Design the guide plate of a 700 mm lift that carries a robot arm; 100 a year. Heights are from the floor, widths from the centreline. It stands on a foot plate at 140.9, with a closed 200 by 100 tube against its back up to 1,103. On the front go two rails at ±112, 28 wide, with M8 screws every 80 from 180 to 1,140. A screw bearing takes M8 at ±35, heights 1,076 and 1,095; another takes M8 at ±35, height 237.5. Both bearing blocks are 88 wide, with their undersides at 1,068 and 225; behind their screws the tube's wall has 10 mm holes, in which drill and tap run out. Two M8 stop posts stand at ±138, height 1,161. All must share one plane and keep their places after a rebuild. A belt runs through at heights 1,133 to 1,149, its strands within ±25, and must lift off upward. A cable chain's bracket takes two M5 screws in one side edge, at 722 and 740. Each of four rail blocks presses or pulls with up to 8.2 kN.

Everything has to share one plane, so the mast is one flat plate of S235, 300 wide, from 140.9 to 1,178. It is laser cut from 15.88 mm stock and ground to 15.4 after welding to its tube, because welding would spoil a face ground earlier. Nothing stands above that face, so the wheel can cross all of it.

All 34 M8 holes go right through and are tapped in the jig that also places ten blind holes for 6 mm pins. Four pins line up one rail; three locate each bearing block, two under it and one beside it. A rebuilt lift goes back against them.

The belt passes through a notch 70 wide, from 1,122 up to the open top edge. This leaves 10 mm beside the strands and 11 below. The thickness also gives the two M5 edge threads enough metal.

The model, in FreeCAD:

```python
"""Mast. Its ground face lies up; x is the width from the centreline, and y the height from the floor. The belt passes through the notch."""

import math
import FreeCAD as App
import Part
from FreeCAD import Vector

LIFT_STROKE = 700
DOWEL_GRIP = 0.03
DECK = 125
PLATE_T = 15.88
GROUND_T = 15.4
RAIL_Y = 112
RAIL_L = 1000
RAIL_Z = 160
RAIL_PITCH = 80
RAIL_HOLES = 13
RAIL_W = 28
MAST_W, MAST_TOP = 300, 1178
MAST_FOOT = DECK + PLATE_T
DATUM_PIN = 6
PIN_SUNK = 9
RAIL_PINS = (240, 520, 800, 1080)
SUPPORT_Z = 1068
SUPPORT_L = 35
SUPPORT_W = 88
SUPPORT_HOLES = (70, 19)
TAIL_Z = 225
TAIL_L = 25
BELT_NOTCH = (70, 1122)
TOP_STOPS = [(-138, 1161), (138, 1161)]
CHAIN_HOLES = (52, 70)
CHAIN_FIXED = 320 + LIFT_STROKE / 2
THREAD_PITCH = {3: 0.5, 4: 0.7, 5: 0.8, 6: 1, 8: 1.25, 10: 1.5, 12: 1.75, 14: 2}
POINT = 0.5 / math.tan(math.radians(59))  # a drill's point, in diameters


def hole(d, depth):
    """Holes go down from z = 0."""
    return Part.makeCylinder(d / 2, depth + 2, Vector(0, 0, -depth - 1))


def blind(d, depth):
    bore = Part.makeCylinder(d / 2, depth + 1, Vector(0, 0, -depth))
    return bore.fuse(Part.makeCone(0, d / 2, d * POINT, Vector(0, 0, -depth - d * POINT)))


def tapped(m, engaged):
    """A blind thread that takes so much of a screw, with the tap's run-out and the drill's point."""
    pitch = THREAD_PITCH[m]
    core, thread = round(m - pitch + 0.01, 1), engaged + 2 * pitch
    return Part.makeCylinder(m / 2, thread + 1, Vector(0, 0, -thread)).fuse(blind(core, thread + 2 * pitch))


def drill(shape, tool, spots):
    return shape.cut([tool.transformed(spot.toMatrix()) for spot in spots])


def spots_at(points, z):
    return [App.Placement(Vector(x, y, z), App.Rotation()) for x, y in points]


def grid(dx, dy, x=0, y=0):
    return [(x + i * dx / 2, y + j * dy / 2) for i in (-1, 1) for j in (-1, 1)]


RAIL_SCREWS = [RAIL_Z + (RAIL_L - (RAIL_HOLES - 1) * RAIL_PITCH) / 2 + k * RAIL_PITCH for k in range(RAIL_HOLES)]
SUPPORT_SCREWS = grid(*SUPPORT_HOLES, y=SUPPORT_L / 2)
TAIL_SCREWS = [(way * SUPPORT_HOLES[0] / 2, TAIL_L / 2) for way in (-1, 1)]
BEARING_SCREWS = [(y, z + base) for base, spots in ((SUPPORT_Z, SUPPORT_SCREWS), (TAIL_Z, TAIL_SCREWS)) for y, z in spots]
DATUM_PINS = [(RAIL_Y - (RAIL_W + DATUM_PIN) / 2, z) for z in RAIL_PINS] + [p for z, length in ((SUPPORT_Z, SUPPORT_L), (TAIL_Z, TAIL_L)) for p in (
    *((way * (SUPPORT_W / 2 - DATUM_PIN), z - DATUM_PIN / 2) for way in (-1, 1)), ((SUPPORT_W + DATUM_PIN) / 2, z + length / 2))]


def mast_edge_spots():
    outward = App.Rotation(Vector(0, 0, 1), Vector(-1, 0, 0))
    return [App.Placement(Vector(-MAST_W / 2, CHAIN_FIXED + v, GROUND_T / 2), outward) for v in CHAIN_HOLES]


def datum_spots():
    return spots_at([(-y, z) for y, z in DATUM_PINS], GROUND_T)


blind_holes = True

half, (notch, floor) = MAST_W / 2, BELT_NOTCH
mast = Part.makeBox(MAST_W, MAST_TOP - MAST_FOOT, GROUND_T, Vector(-half, MAST_FOOT, 0))

# the belt's notch, with its two floor corners rounded
slot = Part.makeBox(notch, MAST_TOP - floor + 1, GROUND_T + 2, Vector(-notch / 2, floor, -1))
corners = [e for e in slot.Edges if e.CenterOfMass.y < floor + 0.1 and abs(e.CenterOfMass.x) > 1]
mast = mast.cut(slot.makeFillet(8, corners))

screws = [(y, z) for y in (-RAIL_Y, RAIL_Y) for z in RAIL_SCREWS] + TOP_STOPS + BEARING_SCREWS
mast = drill(mast, hole(8, GROUND_T), spots_at(screws, GROUND_T))
if blind_holes:
    mast = drill(mast, tapped(5, 7), mast_edge_spots())
    mast = drill(mast, blind(DATUM_PIN - DOWEL_GRIP, PIN_SUNK + 1), datum_spots())

result = mast
Part.show(result)
```
